Each end of a robot's drive link swings on one of these pins, which stands out from one side of an iron lever like a stub axle. The lever is 42 mm thick or more and about Ø127 mm round the pin. From a datum 3 mm off the lever's face, the link's eye is 72 mm wide with its middle at 38 mm. It runs on two tapered roller bearings of 50 mm bore, whose inner rings and spacer fill 13 to 63 mm; a seal for a Ø70 shaft lies between the lever and the first ring. At the free end a cap with a Ø42 spigot, 5 mm long, clamps the rings. The link pulls sideways with up to 122 kN, reversing. 600 pins are needed a year.

A pin held at one end only is a bending problem. Where the bearing seat begins, 25 mm from the middle of the load, the moment is 122 × 25 = 3,050 N m. On a 50 mm section that makes 250 MPa, so I choose quenched and tempered 42CrMo4 and turn it from bar. But the pull reverses, and from a sharp corner where the seat meets the collar a crack would start. So this corner has a radius of 1.2 mm, which clears the ring's own 1.5 mm. The collar's foot at the flange has the same, and the screws' counterbores are only Ø17 to leave it room. At the foot 122 × 38 = 4,640 N m makes 138 MPa, which the notch raises to about 340. This steel bears some 350 in endless reversals. That leaves 3%, less than such an estimate can be off, so only a fatigue test can show that the foot holds.

The seat does not. Even with the radius, the notch raises its 250 MPa to about 550: enough for a pull of about 78 kN, not 122. Rolling or hardening the corner would help, but I can't show that it gives the missing 57%, and with bearings of 50 mm bore the seat can't grow. So the lead engineer has to choose: either greater pulls are shown to be rare, or the seat grows to 60 mm, where the same notch leaves about 320 MPa, with bearings and link eyes to suit.

At the lever a plain press fit would work loose under reversing load. A Ø112 flange, 16 mm thick, is let 13 mm into the lever and held by ten M10 on a 90 mm circle. The moment there is 122 × 54 = 6,600 N m; the screws should keep the joint shut to about 8,100, an estimate still to be tested. Behind the flange an 18 mm long Ø60 shank fits tight in the lever and takes the shear.

A Ø70 collar, 13 mm long, sets the first ring and carries the seal. The pin ends at 62 mm, 1 mm short of the rings, so that the cap clamps them and not the pin. Two M10 threads hold the cap. Shank, collar and bearing seat are ground, the collar because the seal's lip runs on it.

The part in CadQuery (millimetres):

```python
"""Link pin."""

import math
import cadquery as cq

CRANK_FAR = 92
LINK_Y = 130
PIN_FLANGE_D, PIN_FLANGE, PIN_CIRCLE, PIN_SCREWS = 112, 16, 90, 10
PIN_SHANK_D, PIN_SHANK, PIN_COLLAR = 60, 34, 13
PIN_COLLAR_D = 70
CAP_SPIGOT_D, CAP_SPIGOT, CAP_GAP = 42, 5, 1  # each cap stands clear of its pin's end, so that it clamps the cones

LINK_BEARING_BORE = 50  # 30210
PRESS = 0.02
EDGE = 1  # chamfer of the outer corners and of the recess's mouth

# M10 screws
THREAD, PITCH, CLEAR = 10, 1.5, 11
THREAD_DEPTH = 20

PIN_POINTS = [(0, -13), (0, 13)]
LINK_MID = LINK_Y - CRANK_FAR
PIN_END = 2 * LINK_MID - PIN_COLLAR
# The flange's counterbores are 17 across, not 18, to stay clear of the radius at the collar's foot
SINK_D, SINK = 17, 10
PIN_FILLET = 1.2  # under the 1.5 of the bearing's inner ring

top = PIN_END - CAP_GAP
recess_floor = top - CAP_SPIGOT
shank_r = (PIN_SHANK_D + PRESS) / 2
flange_r = PIN_FLANGE_D / 2
collar_r = PIN_COLLAR_D / 2
seat_r = (LINK_BEARING_BORE + PRESS) / 2
recess_r = CAP_SPIGOT_D / 2

# The turned pin, with the cap's recess in its end
pin = (
    cq.Workplane("XZ")
    .moveTo(0, -PIN_SHANK)
    .lineTo(shank_r - EDGE, -PIN_SHANK)
    .lineTo(shank_r, -PIN_SHANK + EDGE)
    .lineTo(shank_r, -PIN_FLANGE)
    .lineTo(flange_r - EDGE, -PIN_FLANGE)
    .lineTo(flange_r, -PIN_FLANGE + EDGE)
    .lineTo(flange_r, -EDGE)
    .lineTo(flange_r - EDGE, 0)
    # the collar's foot
    .lineTo(collar_r + PIN_FILLET, 0)
    .tangentArcPoint((collar_r, PIN_FILLET), relative=False)
    .lineTo(collar_r, PIN_COLLAR - EDGE)
    .lineTo(collar_r - EDGE, PIN_COLLAR)
    # the start of the bearing seat
    .lineTo(seat_r + PIN_FILLET, PIN_COLLAR)
    .tangentArcPoint((seat_r, PIN_COLLAR + PIN_FILLET), relative=False)
    .lineTo(seat_r, top - EDGE)
    .lineTo(seat_r - EDGE, top)
    .lineTo(recess_r + EDGE, top)
    .lineTo(recess_r, top - EDGE)
    .lineTo(recess_r, recess_floor)
    .lineTo(0, recess_floor)
    .close()
    .revolve(360, (0, 0, 0), (0, 1, 0))
)

# The flange's screw holes
pin = (
    pin.copyWorkplane(cq.Workplane("XY"))
    .polarArray(PIN_CIRCLE / 2, 90, 360, PIN_SCREWS)
    .cboreHole(CLEAR, SINK_D, SINK, PIN_FLANGE + 1)
)

# The cap's tapped holes, in the floor of the recess
drill_r = (THREAD - PITCH) / 2
drill_depth = THREAD_DEPTH + 3 * PITCH
tapped = (
    cq.Workplane("XZ", origin=(0, 0, recess_floor))
    .polyline([
        (0, -drill_depth - drill_r / math.tan(math.radians(59))),
        (drill_r, -drill_depth),
        (drill_r, -THREAD_DEPTH),
        (THREAD / 2, -THREAD_DEPTH),
        (THREAD / 2, 1),
        (0, 1),
    ])
    .close()
    .revolve(360, (0, 0, 0), (0, 1, 0))
)
for x, y in PIN_POINTS:
    pin = pin.cut(tapped.translate((x, y, 0)))

result = pin
```
